In a drone's rotor motor, this part carries the windings and the bearings on the pod's flat deck, which is the datum. Four M4 screws come up through the deck on a 40 mm circle. The wound core has a 34 mm bore, is 81 mm across and lies from 8 to 28 mm up, with coils 2 mm beyond each face. Round it turns a magnet ring, 88 mm across, whose lower edge is 6 mm up. A 15 mm shaft runs in two 6902 bearings (28 mm outside, 7 mm wide), one level with the deck and one with its top 28 mm up. The rotor lifts with 106 N, and the windings react with up to 5 N m. A fan in the rotor draws cooling air up through the coils, in rain and in air of 45 °C, and three 3 mm leads rise 32 mm from the axis. Production needs 6,000 a year.

Two bearing seats on one axis decide the process. I turn the part from both ends in aluminium 6061-T6, which also leads heat from the windings into the deck.

A hub of 34 mm carries the core, which is bonded on and rests on a 48 mm shoulder. At 5 N m the bond sees only 0.14 MPa. Each bearing is pressed in from its own end against a 25 mm lip that sets the distance between them.

A flange of 84 mm shields the coils from below. It stands 2.5 mm off the deck, and air enters through this low gap, where little rain reaches. Four curved windows, 13 mm wide, pass the air up; one also takes the leads. The flange's top lies 5 mm up, 1 mm clear of the coils and the magnet ring.

The M4 threads are tapped in the shoulder, outside the bearing seat. Windows and threads are made after turning.

The model, in build123d:

```python
"""Motor base. Each bearing is pressed from its own end against the shoulder between them."""

import math
from build123d import *

BASE_D, INTAKE, BASE_TOP, SHOULDER_D, SHOULDER_Z, HUB_D, HUB_Z = 84, 2.5, 5, 48, 8, 34, 28  # the flange stands off the deck by the air's intake
MOTOR_PCD, WINDOW_R, WINDOW_W, WINDOW_ARC = 40, 32.5, 13, 52
BEARING = (15, 28, 7)                   # 6902: bore, outside, width
BEARING_LIP = 25
BOND_PLAY = 0.04
OUTER_PRESS = 0.02
UP = (Align.CENTER, Align.CENTER, Align.MIN)


def sin(angle):
    return math.sin(math.radians(angle))


def cos(angle):
    return math.cos(math.radians(angle))


def polar(bearing, r, across=0):
    """The plan point at r along a bearing and across it."""
    return r * cos(bearing) - across * sin(bearing), r * sin(bearing) + across * cos(bearing)


def turned(profile, axis=Axis.Z):
    """A solid of revolution: (radius, z) about Z, or (x, radius) about X."""
    with BuildPart() as solid:
        with BuildSketch(Plane.XZ):
            Polygon(*profile, align=None)
        revolve(axis=axis)
    return solid.part


MOTOR_SCREWS = [polar(a, MOTOR_PCD / 2) for a in (45, 135, 225, 315)]
BASE_FOOT = [(SHOULDER_D / 2 - 0.3, 0), (SHOULDER_D / 2, 0.3), (SHOULDER_D / 2, INTAKE), (BASE_D / 2 - 0.5, INTAKE), (BASE_D / 2, INTAKE + 0.5)]
BASE_PROFILE = [(BASE_D / 2, BASE_TOP), (SHOULDER_D / 2, BASE_TOP), (SHOULDER_D / 2, SHOULDER_Z),
                ((HUB_D - BOND_PLAY) / 2, SHOULDER_Z), ((HUB_D - BOND_PLAY) / 2, HUB_Z - 0.6), (HUB_D / 2 - 0.6, HUB_Z)]
BEARING_SEAT = (BEARING[1] - OUTER_PRESS) / 2
LOWER_SEAT = [(BEARING_SEAT + 0.4, 0), (BEARING_SEAT, 0.4), (BEARING_SEAT, BEARING[2]), (BEARING_LIP / 2, BEARING[2])]
UPPER_SEAT = [(r, HUB_Z - z) for r, z in LOWER_SEAT]

with BuildPart() as base:
    add(turned([*BASE_FOOT, *BASE_PROFILE, *UPPER_SEAT, *reversed(LOWER_SEAT)]))
    with BuildSketch():  # the cooling air rises through these windows, and the phase leads through one of them
        for a in (0, 90, 180, 270):
            with BuildLine(mode=Mode.PRIVATE):
                arc = CenterArc((0, 0), WINDOW_R, a - WINDOW_ARC / 2, WINDOW_ARC)
            SlotArc(arc, WINDOW_W)
    extrude(amount=BASE_TOP, mode=Mode.SUBTRACT)
    with Locations(*MOTOR_SCREWS):
        Cylinder(4 / 2, SHOULDER_Z, align=UP, mode=Mode.SUBTRACT)

result = base.part
```
